- Body of a dry electronics housing inside a flooded tow vehicle. It must hold 1 MPa from outside.
- Two end caps that fit alike, their flanges 426 mm apart. Distances below are from each flange.
- Each cap has a 124.9 mm shoulder 11.5 mm long, then a 121.94 mm spigot to 34 mm. Two O-rings sit on the spigot at 20.5 and 28 mm; they stand 123.4 mm across before they are squeezed.
- Six radial M4 threads in each shoulder, 6 mm from the flange, every 60°.
- An electronics tray slides through on a disc 119.5 mm across.
- Frame bars outside leave a free circle of 138.9 mm.
- The rings must pass the screw holes unhurt. Low weight matters, since the vehicle must float neutral.

Stock 6061 tube, 133.35 by 6.35 mm, fits between tray and frame bars with its 120.65 mm bore left as drawn. Only the ends need finish boring, so a lathe does nearly all the work.

Each end starts with a 125 mm mouth, 12 mm deep. The O-rings pass it with 0.8 mm to spare, so the screw holes can't cut them. A 4 mm ramp then squeezes them into the 122 mm seat. The screws lie outside the seals, and their countersinks keep the heads flush.

Between the ends the outside is turned down to 129 mm, which leaves a 4.175 mm wall. Over 326 mm this takes off about 0.8 kg and costs only 0.3 kg of lift. Hoop stress at 1 MPa is 64.5 / 4.175 = 15 MPa. Treated as a long tube of 125 mm mean diameter D, the waist buckles at 2E(t/D)³/(1−ν²), about 6 MPa.

The model, in build123d:

```python
"""Pressure tube. Its waist would buckle at 6 MPa. The caps' screws lie outside the seals."""

from build123d import *

TUBE_D, TUBE_WALL, TUBE_L, WAIST_D, WAIST_FROM, WAIST_RAMP = 133.35, 6.35, 426, 129, 42, 8
SEAL_D = 122
SEAL_L = 36
MOUTH_D = 125
MOUTH_L = 12
SEAL_RAMP = 4
CAP_SCREW_Z = 6
CAP_SCREW_ANGLES = [30 + 60 * k for k in range(6)]
METRIC = {3: (0.5, 3.4, 5.5, 2.5, 5.7, 2, 5.5), 4: (0.7, 4.5, 7, 3, 7.6, 2.5, 7), 5: (0.8, 5.5, 8.5, 4, 9.5, 3, 8),
          6: (1, 6.6, 10, 5, 10.5, 4, 10), 8: (1.25, 9, 13, 6, 14, 5, 13)}
CLEAR = {m: row[1] for m, row in METRIC.items()}
COUNTERSINK = 9
EDGE_BREAK = 0.5
UP, DOWN = (Align.CENTER, Align.CENTER, Align.MIN), (Align.CENTER, Align.CENTER, Align.MAX)
OUTWARD = Rot(0, 90, 0)


def turned(angle):
    return Rot(0, 0, angle)


def radial(radius, angle, z):
    """A place on a round face, its z pointing outward."""
    return turned(angle) * Pos(radius, 0, z) * OUTWARD


def half_section(*points):
    """Half the section of a turned piece, as (radius, z)."""
    with BuildSketch(Plane.XZ) as section:
        Polygon(*points, align=None)
    return section.sketch


def round_bar(d, start, end, mode=Mode.ADD):
    with Locations((0, 0, min(start, end))):
        Cylinder(d / 2, abs(end - start), align=UP, mode=mode)


def holes(places, d, depth, above=0):
    """Holes that run down each place's z."""
    with Locations(*places):
        round_bar(d, above, -depth, Mode.SUBTRACT)


def countersunk(places, depth):
    holes(places, CLEAR[4], depth)
    holes(places, COUNTERSINK, 0, 1)
    with Locations(*places):
        Cone(CLEAR[4] / 2, COUNTERSINK / 2, (COUNTERSINK - CLEAR[4]) / 2, align=DOWN, mode=Mode.SUBTRACT)


TUBE_BORE = TUBE_D - 2 * TUBE_WALL
TUBE_SEAT = [(MOUTH_D + 2 * EDGE_BREAK, 0), (MOUTH_D, EDGE_BREAK), (MOUTH_D, MOUTH_L), (SEAL_D, MOUTH_L + SEAL_RAMP), (SEAL_D, SEAL_L), (TUBE_BORE, SEAL_L + 2)]  # diameter, depth
TUBE_WAIST = [(TUBE_D, WAIST_FROM), (WAIST_D, WAIST_FROM + WAIST_RAMP)]
TUBE_HOLES = [radial(TUBE_D / 2, angle, z) for z in (CAP_SCREW_Z, TUBE_L - CAP_SCREW_Z) for angle in CAP_SCREW_ANGLES]

end = [(d / 2, z) for d, z in [*TUBE_WAIST[::-1], (TUBE_D, 0), *TUBE_SEAT]]
with BuildPart() as tube:
    revolve(half_section(*end, *[(r, TUBE_L - z) for r, z in end[::-1]]), Axis.Z)
    countersunk(TUBE_HOLES, TUBE_WALL)

result = tube.part
```
